Each corner of a hospital cart stands on a flat steel leg with a castor under its end. The leg's edges and the castor's screw need a smooth cover that can be wiped and that survives kicks.

- Datum: the castor's vertical axis; heights from the floor.
- The leg is 64 mm wide with a round end, and lies from 165 to 185 mm high.
- On the axis, an 18 mm screw head stands 12 mm above the leg.
- A 4.5 mm hole through the leg, 70 mm inboard, takes a 4.2 mm tapping screw from below.
- Inboard, the leg runs into the cart's base, whose vertical corner has a 90 mm radius centred 245 mm from the axis.
- The cart's body begins at 245 mm.
- The castor's brake pedal swings round below, its top at 134 mm.
- 400 a year.

With 400 a year, all alike, one simple mould pays, and ABS takes kicks and disinfectant. The cover is an open hood with a 3 mm wall. Its sides lean 1.5 degrees, so it leaves a two-part mould without slides.

It is 92 mm wide at the bottom, which leaves about 10 mm between its inside and the leg. The top is at 210 mm. The ceiling at 207 mm clears the screw head by 10 mm, and a 28 mm round along the upper edge leaves no corner to catch a foot or a cloth. The lower edge at 148 mm hides the leg's underside and stays 14 mm above the pedal.

The inboard end follows the base's corner. Its gap grows from 0.5 mm at the bottom to about 4 mm at the top, which serves as draft there.

One boss, 22 mm long, stands on the leg and takes the screw from below, so no screw shows. Its hole tapers from 3.5 to 3.1 mm for the 4.2 mm thread.

On this boss alone the cover does not survive kicks: 40 N pressed down above the castor, 70 mm away, bends the boss's 9 mm root to about 40 MPa, which is all that ABS bears, and a foot brings several hundred newtons. So two cross ribs, 50 mm wide, reach from the ceiling down to the leg at 185 mm, one 20 mm and one 140 mm inboard of the axis. Under 500 N above the castor the cover bears on the first rib; the screw, 50 mm further inboard, holds it down with 200 N, and the rib's foot takes 700 N at about 9 MPa.

These two do not help against a kick from the side, which the boss must still pass to the leg: 300 N at its foot, 22 mm below the root, bends a bare boss to about 93 MPa. So a third such rib runs into the boss from both sides, and a lengthwise rib, as thick and as deep, joins the boss to the other two. The third rib, 50 mm wide, takes those 300 N at about 8 MPa. All four ribs are 2 mm thick at the ceiling and 1.6 mm at the foot, which gives them their draft.

The part in build123d (millimetres):

```python
"""Leg cover."""

import math
from build123d import *

BASE_LEVEL = 165
PLATE = 20
BASE_SIZE, BASE_Y, BASE_CORNER = (430, 690), 165, 90
LEG_LENGTH = 245
LEG_COVER = 46
LEG_COVER_Z = (148, 210)
LEG_SCREW = -70
RIBS = (-20, LEG_SCREW, -140)  # the cross ribs that stand on the leg
RIB, RIB_WIDTH, RIB_DRAFT = 2, 50, 0.4  # thickness and width at the ceiling, and what both lose down to the foot


def half_section(corners):
    """A sketch through corners (radius, z); a third number chamfers that corner."""
    points = []
    for before, corner, after in zip([corners[-1], *corners], corners, [*corners[1:], corners[0]]):
        here = Vector(corner[:2])
        points += [here + (Vector(other[:2]) - here).normalized() * corner[2] for other in (before, after)] if corner[2:] else [here]
    return Plane.XZ * Face(Wire.make_polygon(points))


def turned(*corners, at=(Pos(),), mode=Mode.ADD):
    """Revolves a half section about Z, once at each place."""
    body = revolve(half_section(corners), Axis.Z, mode=Mode.PRIVATE)
    with Locations(*at):
        add(body, mode=mode)


LEGS = [Pos(x * (BASE_SIZE[0] / 2 - BASE_CORNER), BASE_Y + y * (BASE_SIZE[1] / 2 - BASE_CORNER)) * Rot(0, 0, math.degrees(math.atan2(y, x)))
        * Pos(LEG_LENGTH, 0) for x, y in ((1, 1), (-1, 1), (-1, -1), (1, -1))]


def base_outline(grown=0):
    with BuildSketch() as outline:
        with Locations((0, BASE_Y)):
            RectangleRounded(BASE_SIZE[0] + 2 * grown, BASE_SIZE[1] + 2 * grown, BASE_CORNER + grown)
    return outline.sketch


def leg_hood(wall=0):
    """The leg cover as a solid; with a wall, the room under it."""
    z0, z1 = LEG_COVER_Z
    with BuildPart() as hood:
        with BuildSketch(Plane.XY.offset(z0)):
            with Locations((-LEG_LENGTH / 2, 0)):
                SlotCenterToCenter(LEG_LENGTH, 2 * (LEG_COVER - wall))
        extrude(amount=z1 - z0 - wall, taper=1.5)
        fillet(hood.edges().group_by(Axis.Z)[-1], 28 - wall)
    return hood.part


def leg_cover_end():
    return loft([LEGS[0].inverse() * Pos(0, 0, z) * base_outline(gap) for z, gap in ((LEG_COVER_Z[0], 0.5), (LEG_COVER_Z[1] + 1, 4))], mode=Mode.PRIVATE)


def leg_rib(x, length, width):
    """Stands on the leg and runs 1 mm into the ceiling's wall."""
    sections = []
    for z, thinned in ((BASE_LEVEL + PLATE, RIB_DRAFT), (LEG_COVER_Z[1] - 2, 0)):
        with BuildSketch(Plane.XY.offset(z)) as outline:
            with Locations((x, 0)):
                Rectangle(length - thinned, width - thinned)
        sections.append(outline.sketch)
    return loft(sections, ruled=True, mode=Mode.PRIVATE)


seat, ceiling = BASE_LEVEL + PLATE, LEG_COVER_Z[1] - 3
with BuildPart() as cover:
    add(leg_hood())
    add([leg_hood(3), leg_cover_end()], mode=Mode.SUBTRACT)
    add([leg_rib(x, RIB, RIB_WIDTH) for x in RIBS] + [leg_rib((RIBS[0] + RIBS[-1]) / 2, RIBS[0] - RIBS[-1], RIB)])
    turned((0, seat), (4.2, seat), (4.5, ceiling), (0, ceiling), at=[Pos(LEG_SCREW, 0)])
    turned((0, seat), (1.75, seat), (1.55, ceiling), (0, ceiling), at=[Pos(LEG_SCREW, 0)], mode=Mode.SUBTRACT)  # through boss and ribs

result = cover.part
```
